A positioner's round table turns on this piece; 120 a year. The datum is the table's seat, and depths run down from it.

The table has an 80 mm H7 bore and eight M12 screws on a radius of 80 mm, which reach 18 mm below the seat. A fixed cap begins at 26.5 mm. Taper bearings, back to back: 30220 (bore 100), inner ring from 43.5 to 77.5 mm; 30216 (bore 80), from 154.75 to 180.75 mm, set from below by an M80x2 lock nut 15 mm thick. Shaft seals run on 120 mm at 26.5 to 38.5 mm, and on 70 mm at 200.5 to 210.5 mm. A copper ring, bore 60 mm, sits from 220.5 to 264.5 mm, held by a circlip, and takes 600 A of welding current.

Worst load: 600 kg, 220 mm above the seat, with the axis level. The drive torque goes to the table directly.

Everything threads on from below, so the diameters fall step by step: 120, 100, 90, 80, 70 and 60 mm. I turn it solid on a centre from C45, then grind the bearing seats and seal lands.

Two edges have a smooth slope in place of the small chamfer that the others have. With a chamfer of only 0.5 mm the 70 mm land would start at 69 mm across, and the lower seal's lip, which is narrower than that until it is stretched, would catch there and be damaged. So this edge slopes from 66 to 70 mm, 3.5 mm long; the slope ends at a depth of 217 mm, clear of the seal. The 120 mm land would start at 119 mm across with the same small chamfer, and the upper seal's lip must pass over it. So this edge slopes from 114.5 to 120 mm, 4.8 mm long; the slope ends at a depth of 38.7 mm, just clear of the seal, and leaves the upper bearing a shoulder 7.25 mm high.

At the upper bearing the load bends it with 5.89 × 0.28 = 1.65 kN m. Even on the 90 mm just below it that would be 23 MPa, so the bearings set the sizes, not strength. The solid section also carries the welding current.

The 120 mm seal land ends as the shoulder for the upper bearing. The flange above is 200 mm across and 22.5 mm thick: enough thread for the M12 screws, with 4 mm left over the cap. A pilot 8 mm high centres the table.

The copper ring's seat is 60.09 mm, so it stays tight when the copper warms more than the steel. A circlip groove below it is the second hold.

The part in CadQuery (millimetres):

```python
"""Spindle, at its height in the machine: z points up, and the table's seat, from which the brief's depths run down, is at z = 980.5."""

import cadquery as cq

LEAD_IN = 0.5
CIRCLIP_GROOVE, CIRCLIP_SLOT = 57, 2.15  # DIN 471
NARROW_GROOVE = 2.3  # a groove narrower than this holds a circlip, and keeps its sharp edges
UPPER_TAPER_BORE, UPPER_TAPER_WIDTH = 100, 37  # 30220
LOWER_TAPER_BORE = 80  # 30216
UPPER_Z = 900
LOWER_Z = 828
UPPER_SEAL = (120, 150, 12)
LOWER_SEAL = (70, 90, 10)
TABLE_T = 19.5
TABLE_Z = 1000
TABLE_BORE = 80
TABLE_LOW = TABLE_Z - TABLE_T
SLEEVE_LOW = 716
SLEEVE_HIGH = 760
CONTACT_BORE = 60
LOCK_THREAD = (782, 797)
SPINDLE_FLANGE_Z, SPINDLE_SCREWS = 958, 80
SLEEVE_SEAT, SLEEVE_CLIP_Z = CONTACT_BORE + 0.09, SLEEVE_LOW - 0.1 - CIRCLIP_SLOT  # still tight when the copper is 60 K warmer
SPINDLE_START = SLEEVE_LOW - 7
# steps of (diameter, up to z)
SPINDLE = [(SLEEVE_SEAT, SLEEVE_CLIP_Z), (CIRCLIP_GROOVE, SLEEVE_CLIP_Z + CIRCLIP_SLOT), (SLEEVE_SEAT, SLEEVE_HIGH),
           (LOWER_SEAL[0], LOCK_THREAD[0]), (LOWER_TAPER_BORE, LOCK_THREAD[1]), (77, LOCK_THREAD[1] + 5),
           (LOWER_TAPER_BORE + 0.02, LOWER_Z + 2), (90, UPPER_Z), (UPPER_TAPER_BORE + 0.02, UPPER_Z + UPPER_TAPER_WIDTH),
           (UPPER_SEAL[0], SPINDLE_FLANGE_Z), (200, TABLE_LOW), (TABLE_BORE - 0.04, TABLE_LOW + 8)]
# Smooth slopes that the seals' lips ride up: diameter at the start, diameter of the land, z of the start, length
SEAL_SLOPES = [(66, LOWER_SEAL[0], SLEEVE_HIGH, 3.5), (114.5, UPPER_SEAL[0], UPPER_Z + UPPER_TAPER_WIDTH, 4.8)]


def turned_line(start, steps):
    """(radius, z) along the outside of a turned piece, with a lead-in at each edge that stands out."""
    points, low = [], start
    for k, (d, high) in enumerate(steps):
        for z, other, way in ((low, k - 1, 1), (high, k + 1, -1)):
            step = (d - steps[other][0]) / 2 if 0 <= other < len(steps) else d / 2
            grooved = 0 < other < len(steps) and steps[other][1] - steps[other - 1][1] < NARROW_GROOVE
            if step > 0.1 and not grooved:
                points += [(d / 2 - LEAD_IN, z), (d / 2, z + way * LEAD_IN)][::way]
            else:
                points.append((d / 2, z))
        low = high
    return points


spindle = (
    cq.Workplane("XZ")
    .polyline(turned_line(SPINDLE_START, SPINDLE) + [(0, SPINDLE[-1][1]), (0, SPINDLE_START)])
    .close()
    .revolve(360, (0, 0), (0, 1))
)

for small, land, low, long in SEAL_SLOPES:  # each cut runs on at the same slope, out past its land
    slope = (
        cq.Workplane("XZ")
        .polyline([(small / 2, low), (land - small / 2, low), (land - small / 2, low + 2 * long)])
        .close()
        .revolve(360, (0, 0), (0, 1))
    )
    spindle = spindle.cut(slope)

spindle = (
    spindle.copyWorkplane(cq.Workplane("XY", origin=(0, 0, TABLE_LOW)))
    .polarArray(SPINDLE_SCREWS, 22.5, 360, 8)
    .hole(12, TABLE_LOW - SPINDLE_FLANGE_Z)  # M12
)

result = spindle
```
